The heater tube of a hot air blower gets hot enough to burn skin and melt cables. A cover has to hold off a hand or cable that brushes against it, while air still cools the tube.

Positions run forward along the tube from its mounting flange, in mm.
- Tube: 53 across, from 0 to 100.
- Nose piece: a round seat, 55 across, from 96 to 101.3, where its front edge begins to round off. The cover can be fixed to it for good.
- Four screws, 13 long, sit on the flange on a radius of 30. They have to come out forward with the cover in place, which takes 16.4 of free length.
- The tube grows with heat by about 1.
- A touch of 20 N must not bend the cover.

2,000 a year, in sight on a professional tool.

This is a cage more than a shell. It is cut flat from 1 mm stainless 304, with three rows of twenty-eight windows and four notches in its rear edge, then rolled to 57 mm and welded along the middle of a bar in line with a notch, where the seam hides.

The tube lies only 2 mm below the cage's outside. Between bars 10 mm apart a fingertip 16 mm thick would sink 2.2 mm without being pushed, so a mere brush could burn. The windows are therefore 23.5 x 3.75 mm, and the same fingertip sinks 0.3 mm. They open 44% of the surface. Bars of about 2.5 mm remain. Under 20 N in its middle a bar sees 20 x 23.5 / 8 / 0.42 = 140 MPa. On a corner beside a notch the same touch makes 3 x 20 / 1² = 60 MPa.

It starts 5 mm ahead of the flange. Starting at 17.5 mm, it would clear the screws without notches, but a fingertip would drop right onto the tube behind it. Even at 8 mm an 8 mm cable, such as the blower's flex, would do so, because the growing tube carries the cage forward and opens the gap by about 1 mm. As it is, the gap grows to 6 mm, and that cable sinks 1.4 mm at most.

A notch 7 mm wide and 12.5 mm deep leaves each screw 17.5 mm. The screw comes forward in it, then lifts out. A fingertip sinks 1 mm into a notch.

The cage's plain front band, 4.5 mm wide, lies on the nose's seat. It is held only there, so the tube can grow inside it.

The price is a gap of only 1 mm to the tube, and less air through the narrow windows. The cage itself gets warm, and a fingertip pushed into a window or notch can still touch the tube. Its temperature has to be tested.

The part in CadQuery (millimetres):

```python
"""Heater guard. x runs forward along the tube; the front face of the mounting flange lies at x = 69.5."""

import cadquery as cq

GUARD_X, GUARD_D, GUARD_T, GUARD_ROWS, GUARD_BARS, GUARD_PITCH, GUARD_WINDOW = (74.5, 170), 57, 1, 3, 28, 26, (23.5, 3.75)
GUARD_NOTCHES, GUARD_NOTCH = 4, (12.5, 7)  # in the rear edge, one for each screw of the flange: depth and width


def spread(count, first=0):
    return [first + 360 * k / count for k in range(count)]


def guard_rows():
    """x of the middle of each row of windows."""
    return [GUARD_X[0] + GUARD_NOTCH[0] + 3 + GUARD_WINDOW[0] / 2 + row * GUARD_PITCH for row in range(GUARD_ROWS)]


rear, front = GUARD_X
guard = (
    cq.Workplane("YZ", origin=(rear, 0, 0))
    .circle(GUARD_D / 2)
    .circle(GUARD_D / 2 - GUARD_T)
    .extrude(front - rear)
)

windows = (
    cq.Workplane("XY", origin=(0, 0, GUARD_D / 2))
    .pushPoints([(x, 0) for x in guard_rows()])
    .box(*GUARD_WINDOW, 6)
)
for angle in spread(GUARD_BARS, 180 / GUARD_BARS):  # puts a bar in line with each notch
    guard = guard.cut(windows.rotate((0, 0, 0), (1, 0, 0), angle))

notch = cq.Workplane("XY", origin=(rear, 0, GUARD_D / 2)).box(2 * GUARD_NOTCH[0], GUARD_NOTCH[1], 6)
for angle in spread(GUARD_NOTCHES):
    guard = guard.cut(notch.rotate((0, 0, 0), (1, 0, 0), angle))

result = guard
```
